The top of a long side box on a tracked vehicle closes a fuel tank and two equipment lockers. It fits between upright walls 309 mm apart. From a knee it runs straight for 1,860 mm rearward and slopes down 8 degrees more steeply for 1,026 mm forward. The tank lies from 12 to 915 mm behind the knee and needs a level sender at 265 mm and a filler at 810 mm; a locker needs access at 1,420 mm. All three use bolted covers on 216 mm rings with 150 mm openings. Down the slope, lids 294 and 288 mm wide cover 20 to 632 mm and 672 to 890 mm, over a 353 × 175 mm battery and a 110 × 188 mm fuse box. People will step on it. Twenty a year.

Tank, lockers and walkway share one surface, so I make it from a single sheet with one 8 degree bend. That leaves no cross seam over the fuel. It is 4 mm S235, laser-cut and folded, which welds tight to the walls all round.

The weakest place is the 92 mm strip between the two hatch openings. The upstands round the openings stiffen its middle, so I don't count on help from the welded edges: a 1 kN step then gives 77 N m across the 309 mm span. On a modulus of 368 mm³, upstands included, that is 210 MPa, under the steel's 235 MPa. Upstands 3 mm thick would leave 244 mm³ and 316 MPa, so they are 5 mm thick.

The three round openings are 150 mm, to match the rings welded over them. The two hatch openings are 26 mm smaller than their lids on every side, which keeps out falling rain. That leaves 560 × 242 mm for the battery and 166 × 236 mm for the fuse box, and both pass through. Their corners have a 12 mm radius to keep cracks from starting.

Water that runs down the slope crosses the lap at each lid's upper edge, and without an upstand it would drop onto the battery and the fuse box. So a 5 × 8 mm flat bar of the same steel stands on edge all round each opening, 5 mm outside it, welded with a continuous seam. It is 8 mm high because the lids leave 11 mm of height there.

The part in FreeCAD (millimetres):

```python
"""Right deck. X, called u below, runs forward from the knee, Y left from the deck's middle, Z up; the top at the knee is at Z = 310."""

import math
import FreeCAD as App
import Part
from FreeCAD import Vector

SIDES = (-1, 1)  # right, left
BODY_ORIGIN, BODY_PITCH, FENDER_SLOPE = (370, 0, 695), 5, 8
BODY_Y, BAY_Y, BOX_H, SKIN, TAIL_U = 800, 483, 310, 4, -1860
BOX_IN, BOX_OUT = BAY_Y + SKIN, BODY_Y - SKIN
NOSE_X = 1397
COVER_PLACES = [("Sender cover", -1, -265), ("Plain cover", -1, -1420), *[("Filler cover", s, -810) for s in SIDES]]  # side, u
COVER_HOLE = 150
HATCHES = {"Battery hatch": (-1, 20, 632, 294), "Fuse hatch": (-1, 672, 890, 288), "Control hatch": (1, 20, 410, 294)}  # side, from and to down the slope, width
HATCH_LAP = 26
HATCH_BAR_GAP, HATCH_BAR_T, HATCH_BAR_H = 5, 5, 8  # upstand round each hatch opening: distance from its edge, thickness, height
BODY = App.Placement(Vector(*BODY_ORIGIN), App.Rotation(Vector(0, 1, 0), BODY_PITCH))
KNEE = App.Placement(Vector(0, 0, BOX_H), App.Rotation(Vector(0, 1, 0), FENDER_SLOPE))  # the sloping fender, in the body's frame
FENDER = BODY * KNEE


def cos(angle):
    return math.cos(math.radians(angle))


def point(frame, x=0, y=0, z=0):
    return frame.multVec(Vector(x, y, z))


FENDER_L = (NOSE_X - point(FENDER).x) / cos(BODY_PITCH + FENDER_SLOPE)


def polygon(*corners):
    """A face through corners (x, y), or (x, y, radius) where they are rounded."""
    spots = [Vector(c[0], c[1], 0) for c in corners]
    edges, first, last = [], None, None
    for i, corner in enumerate(corners):
        start = end = spots[i]
        arc = None
        if len(corner) > 2:
            radius = corner[2]
            back = (spots[i - 1] - spots[i]).normalize()
            ahead = (spots[(i + 1) % len(spots)] - spots[i]).normalize()
            half = back.getAngle(ahead) / 2
            start = spots[i] + back * (radius / math.tan(half))
            end = spots[i] + ahead * (radius / math.tan(half))
            middle = spots[i] + (back + ahead).normalize() * (radius / math.sin(half) - radius)
            arc = Part.Arc(start, middle, end).toShape()
        if last is None:
            first = start
        else:
            edges.append(Part.LineSegment(last, start).toShape())
        if arc:
            edges.append(arc)
        last = end
    edges.append(Part.LineSegment(last, first).toShape())
    return Part.Face(Part.Wire(edges))


def rectangle(xs, ys, radius):
    return polygon((xs[0], ys[0], radius), (xs[1], ys[0], radius), (xs[1], ys[1], radius), (xs[0], ys[1], radius))


def centred(size, middle=0):
    return middle - size / 2, middle + size / 2


def hatch_block(start, end, width, gap, low, high):
    """A block on the slope, gap outside a hatch opening's edge, between two heights."""
    lap = HATCH_LAP - gap
    block = rectangle((start + lap, end - lap), centred(width - 2 * lap), 12 + gap)
    block.translate(Vector(0, 0, low))
    return block.extrude(Vector(0, 0, high - low)).transformed(KNEE.toMatrix())


side = -1

# section of bent sheet, with an inner bend radius of 5
nose = point(KNEE, FENDER_L)
nose_under = point(KNEE, FENDER_L, z=-SKIN)
knee_under = -SKIN * math.tan(math.radians(FENDER_SLOPE / 2))
section = polygon(
    (nose.x, nose.z),
    (0, BOX_H, 5 + SKIN),
    (TAIL_U, BOX_H),
    (TAIL_U, BOX_H - SKIN),
    (knee_under, BOX_H - SKIN, 5),
    (nose_under.x, nose_under.z),
)
section.rotate(Vector(0, 0, 0), Vector(1, 0, 0), 90)
section.translate(Vector(0, -(BOX_OUT - BOX_IN) / 2, 0))
piece = section.extrude(Vector(0, BOX_OUT - BOX_IN, 0))

hatches = [hatch[1:] for hatch in HATCHES.values() if hatch[0] == side]
for start, end, width in hatches:
    piece = piece.cut(hatch_block(start, end, width, 0, -SKIN - 1, 1))

# flat bar, welded on; it turns aside the water that runs under a lid's upper edge
bars = []
for start, end, width in hatches:
    outer = hatch_block(start, end, width, HATCH_BAR_GAP + HATCH_BAR_T, 0, HATCH_BAR_H)
    inner = hatch_block(start, end, width, HATCH_BAR_GAP, -1, HATCH_BAR_H + 1)
    bars.append(outer.cut(inner))
piece = piece.multiFuse(bars).removeSplitter()

for _, where, u in COVER_PLACES:
    if where == side:
        piece = piece.cut(Part.makeCylinder(COVER_HOLE / 2, SKIN + 2, Vector(u, 0, BOX_H - SKIN - 1)))

result = piece
Part.show(result)
```
